Where a 22 mm torch cable enters a robot's hollow wrist, it bends and rubs over the edge of a 44 mm bore in a 4 mm aluminium wall, and needs a smooth lining that still lets its 38 mm plugs through. From the wall's inner face, a bevel gear with a 40 mm bore turns 5 mm away in a room 65 mm across (that is its flat front, 50.8 mm across; the teeth round it come within 2.5 mm), and a felt ring of 43.2 mm bore, 50 mm outside and 5 mm thick must be carried between the two, to keep gear grease off the cable. The lining goes in from the gear's side, may stand out at most 1 mm on the cable's side, and is needed 60 times a year.

Acetal slides well on a cable jacket and turns cleanly in small numbers, so I turn this bush from bar.

The plugs set the bore: 40 mm, 1 mm clear all round. In a 44 mm hole that leaves a wall of 2 mm. The outside is 44.08 mm where it sits in the aluminium, a light press fit that needs no screws. On the cable's side the mouth opens to 43 mm and stands 0.5 mm proud, so the cable bends over plastic and not over the metal edge. It opens in a radius of 1.5 mm from the bore to the end face. Two straight chamfers would leave a sharp corner at 42 mm, a turn of 55° onto the end face, just where the cable rubs.

On the gear's side a collar of 49 mm, 1 mm thick, rests on the wall and stops the bush from being pulled through. Beyond it the sleeve goes on for 3 mm at 44 mm diameter. The felt ring stretches over that, leans on the collar and is squeezed by 1 mm against the turning gear; the sleeve itself ends 1 mm short of it.

The model, in CadQuery:

```python
"""Cable guide. Z is the bore's axis and points to the gear; the wall's inner face is at z = 20."""

import cadquery as cq

TORCH_BORE = 40
NOTCH = (16, -20, 28)  # front, lower and upper face of the gap for the torch cable
FELT_RING, FELT_SEAT = (43.2, 50, 5), 20  # parts the mitre gears from the torch cable
GUIDE_D, GUIDE_MOUTH, MOUTH_RADIUS = TORCH_BORE + 4, NOTCH[0] - 0.5, 1.5  # a plastic bush with a rounded mouth, over which the torch cable bends
CABLE_GUIDE = [(TORCH_BORE, GUIDE_MOUTH), (GUIDE_D - 0.6, GUIDE_MOUTH), (GUIDE_D + 0.08, GUIDE_MOUTH + 0.5), (GUIDE_D + 0.08, FELT_SEAT),
               (FELT_RING[1] - 1, FELT_SEAT), (FELT_RING[1] - 1, FELT_SEAT + 1), (GUIDE_D, FELT_SEAT + 1), (GUIDE_D, FELT_SEAT + 4), (TORCH_BORE + 1, FELT_SEAT + 4), (TORCH_BORE, FELT_SEAT + 3)]


def turned_piece(section):
    return (
        cq.Workplane("XZ")
        .polyline([(d / 2, z) for d, z in section])
        .close()
        .revolve(360, (0, 0), (0, 1))
    )


guide = (
    turned_piece(CABLE_GUIDE)
    .faces("<Z")
    .edges(cq.selectors.RadiusNthSelector(0))
    .fillet(MOUTH_RADIUS)  # the bore's edge on the cable's side
)

result = guide
```
